- Covers a light slot that wraps round a cut corner of a hospital robot, and spreads the light of single green diodes into a band.
- The skin, seen from above: a flat 99 mm long between two 45° bends of 3.1 mm outside radius, with a straight wall beyond each.
- The slot is 6.5 mm high, runs 30 mm past each bend, and has a 4 mm bridge of metal in the middle.
- The diodes sit 15 mm apart, 5.5 mm behind the outer face of the skin.
- It may stand at most 2 mm proud, as corners brush past door frames.
- Cleaned daily with disinfectant, so no open slot and no sharp ends.
- Quantity: 240 a year.

A strip laid on the outside of the skin closes the slot and covers the metal bridge at once. When lit, the bridge still shows as a dim bar, as it touches the strip's back. Opal PETG scatters the diodes' light. It is laser-cut flat and bent hot over a form, which needs no mould at 240 a year.

Acrylic is cut and bent the same way, but would fail the daily cleaning: cutting and bending leave stresses in it, and alcohol in a disinfectant then crazes it. PETG stands alcohol wipes.

Diodes 15 mm apart are too far apart for a gap of 5.5 mm. Midway between two, each gives only 1/(1 + (7.5/5.5)²)² = 12% of what it gives straight ahead, so the strip gets a quarter of the light there, and 1.5 mm of opal sheet can't even that out. With them, the corner shows a row of dots and not a band. The light strip's designer is therefore asked for diodes about 5.5 mm apart (180 to the metre), at the same power in all, which brings the quarter up to over nine tenths. The diffuser's shape suits either strip.

At 1.5 mm thick it stays within the 2 mm allowed. Its two 45° bends follow the skin's 3.1 mm radius on the inside, so it lies flat for bonding.

It is 10 mm high over a 6.5 mm slot, which gives 1.75 mm of bond above and below. Its back runs 34.4 mm past each bend, 4.4 mm beyond the slot's ends. The bond thus goes all round and keeps liquid out. The four end corners are rounded to 4 mm, so cloths don't catch and lift them.

The part in build123d (millimetres):

```python
"""Light diffuser. Its origin is on the outer face of the skin, in the middle of the flat; z points out of the skin, and y up."""

import math
from build123d import *

T_COVER = 1.52
R_COVER = 1.6
CORNER = 70
LIGHT_H = 10
LIGHT_WRAP = 35
LIGHT_PROUD = 1.5  # opal PETG sheet
CORNER_FACE = CORNER * math.sqrt(2)


def outline(*corners):
    """A flat face through corners (x, y) or (x, y, radius)."""
    if sum(a[0] * b[1] - a[1] * b[0] for a, b in zip(corners, corners[1:] + corners[:1])) < 0:
        corners = corners[::-1]
    points, turns, edges = [Vector(*c[:2]) for c in corners], [], []
    for k, here in enumerate(points):
        back, on = (points[k - 1] - here).normalized(), (points[(k + 1) % len(points)] - here).normalized()
        radius, half = (*corners[k], 0)[2], math.radians(back.get_angle(on)) / 2
        reach = radius / math.tan(half)
        turns.append((here + back * reach, here + (back + on).normalized() * radius * (1 / math.sin(half) - 1) if radius else None, here + on * reach))
    for before, (start, middle, end) in zip(turns[-1:] + turns, turns):
        if (start - before[2]).length > 1e-6:
            edges.append(Edge.make_line(before[2], start))
        if middle is not None:
            edges.append(Edge.make_three_point_arc(start, middle, end))
    return Face(Wire(edges))


def bent(points, t, r):
    """The section of a sheet of thickness t that lies to the left of a line through the points; r is the inside radius of its bends."""
    ways = [(Vector(*b) - Vector(*a)).normalized() for a, b in zip(points, points[1:])]
    near, far = [], []
    for point, a, b in zip(points, ways[:1] + ways, ways + ways[-1:]):
        shift, turn = Vector(-a.Y - b.Y, a.X + b.X) * t / (1 + a.dot(b)), a.cross(b).Z
        radii = (0, 0) if abs(turn) < 1e-9 else (r + t, r) if turn > 0 else (r, r + t)
        near.append((*point, radii[0]))
        far.append((point[0] + shift.X, point[1] + shift.Y, radii[1]))
    return outline(*near, *far[::-1])


def corner_strip(depth, t, wrap, r):
    """The section of a strip that follows a corner from that depth under the skin inward, wrap past each edge."""
    x, run = CORNER_FACE / 2 - depth * math.tan(math.radians(22.5)), wrap * math.sqrt(0.5)
    return Plane.XZ * bent([(x + run, -depth - run), (x, -depth), (-x, -depth), (-x - run, -depth - run)], t, r)


with BuildPart() as diffuser:
    extrude(corner_strip(-LIGHT_PROUD, LIGHT_PROUD, LIGHT_WRAP, R_COVER + T_COVER), LIGHT_H / 2, both=True)
    fillet(diffuser.edges().filter_by(lambda edge: abs(edge.length - LIGHT_PROUD) < 0.01), 4)

result = diffuser.part
```
